- The fixed half of a track tensioner. A grease cylinder slides on it, and it leans on a bulkhead in the side frame.
- Datum: the bulkhead's front face and the cylinder's axis.
- Bulkhead: 25 thick, with a 71 hole that has one flat, 30.5 from the axis on the inboard side.
- Cylinder: 70 bore, 157 deep, open toward the bulkhead. A wiper 70 × 80 × 7 is sunk in its mouth, which is 81 wide there. Its mouth stands 93 ahead in use and must stop at 33 when pushed back; it goes out to 118.
- Seal: a U-cup 70 × 60 × 7, carried by this part.
- Grease valve: M16 × 1.5, thread 18 long, sealed by a flat ring 20 across. It must point outboard, 20 ahead of the datum.
- Fitted blind from the front, hanging up to 14 low.
- 106 kN along the axis; grease at 27.5 MPa; damp. 120 a year.

Blind fitting shapes the rear end. A 70 mm tail sits in the hole, followed by a 60 mm cone down to 10 mm. The cone finds the hole from 30 mm off, twice the sag. A flat along the tail matches the hole's, so the rod goes in only with its valve outboard.

A 90 mm head bears on the bulkhead at about 50 MPa. It is 33 mm long, which makes it the cylinder's rear stop. The rod runs to 188 mm, 2 mm short of the bore's end at that stop.

The head has a flat 40 mm from the axis, where the valve's ring seals. From there a cross hole meets an 18 mm passage that leads grease to the tip.

The rod is turned from C45. Its running surface is ground to 69.88 mm and hard-chromed against rust and wear. The U-cup's groove is 8 mm wide and starts 18 mm from the tip, so the seal stays over 50 mm inside the cylinder when it is fully out.

The model, in CadQuery:

```python
"""Piston rod."""

import math
import cadquery as cq

LENGTH = 2782
SPROCKET_Y = 1112
PITCH = 72.5
BLOCK_TOP = 46
PATH_LEVEL = -24
SPROCKET_TEETH = 22
SPROCKET_PITCH_R = SPROCKET_TEETH * PITCH / (2 * math.pi)
IDLER_R = 215
IDLER_PITCH_R = IDLER_R - PATH_LEVEL
IDLER_Y = round(SPROCKET_Y + SPROCKET_PITCH_R + 2 * BLOCK_TOP + IDLER_PITCH_R - LENGTH)
LEAD_IN = 1
FRAME_SEAM = -258  # where the side frame's two lengths are welded together
PLATE_T = 20
BULKHEAD_Y = FRAME_SEAM - 12
SLIDE_REAR = 75
ARM_L = 127
YOKE_T = 25
YOKE_Y = IDLER_Y + SLIDE_REAR + PLATE_T + ARM_L
SPRING_L = 455
SPRING_Y = YOKE_Y + YOKE_T
BORE_D = 70
BORE_L = 157
MOUTH_Y = SPRING_Y + SPRING_L + PLATE_T
ADJUST = 60
HEAD_D, HEAD_FLAT, ROD_PLAY, PASSAGE_D = 90, 40, 0.12, 18
TAIL_D = 70
TAIL_FLAT = 30
TAIL_SEAT = 20
TAIL_CONE = 60
TAIL_TIP_D = 10
HEAD_L = BULKHEAD_Y - MOUTH_Y - ADJUST
ROD_L = HEAD_L + BORE_L - 2
CUP_D, CUP_AT, CUP_GROOVE = 60, ROD_L - 18, 8
VALVE_AT = 20
VALVE_D = 16
VALVE_THREAD = 18

TAIL_L = TAIL_SEAT + TAIL_CONE
PASSAGE_END, VALVE_TAP, VALVE_DRILL = VALVE_AT - 4, VALVE_THREAD + 4, 14.5
ROD_D = BORE_D - ROD_PLAY
ROD_TAIL = [(TAIL_TIP_D / 2, -TAIL_L), (TAIL_D / 2, -TAIL_SEAT), (TAIL_D / 2, 0), (HEAD_D / 2 - LEAD_IN, 0), (HEAD_D / 2, LEAD_IN), (HEAD_D / 2, HEAD_L)]
ROD_TIP = [(ROD_D / 2 - LEAD_IN, ROD_L), (ROD_D / 2, ROD_L - 3)]

groove = [(ROD_D / 2, CUP_AT), (CUP_D / 2, CUP_AT), (CUP_D / 2, CUP_AT + CUP_GROOVE), (ROD_D / 2, CUP_AT + CUP_GROOVE)]
piston = (
    cq.Workplane("XZ")
    .polyline([(0, -TAIL_L), *ROD_TAIL, (ROD_D / 2, HEAD_L), *groove, *reversed(ROD_TIP), (0, ROD_L)])
    .close()
    .revolve(360, (0, 0, 0), (0, 1, 0))
)

# grease passage
passage = cq.Workplane("XY", origin=(0, 0, PASSAGE_END)).circle(PASSAGE_D / 2).extrude(ROD_L - PASSAGE_END)
piston = piston.cut(passage)

# the flat that keeps the valve outboard
tail_flat = cq.Workplane("XY", origin=(-TAIL_FLAT - TAIL_D / 2, 0, 0)).rect(TAIL_D, TAIL_D).extrude(-TAIL_L)
piston = piston.cut(tail_flat)

# the valve's seat and its M16x1.5 thread
valve = cq.Workplane("YZ", origin=(HEAD_FLAT, 0, VALVE_AT))
piston = (
    piston.cut(valve.rect(HEAD_D, 2 * HEAD_L).extrude(HEAD_D))
    .cut(valve.circle(VALVE_D / 2).extrude(-VALVE_TAP, combine=False))
    .cut(valve.circle(VALVE_DRILL / 2).extrude(-HEAD_FLAT, combine=False))
)

result = piston
```
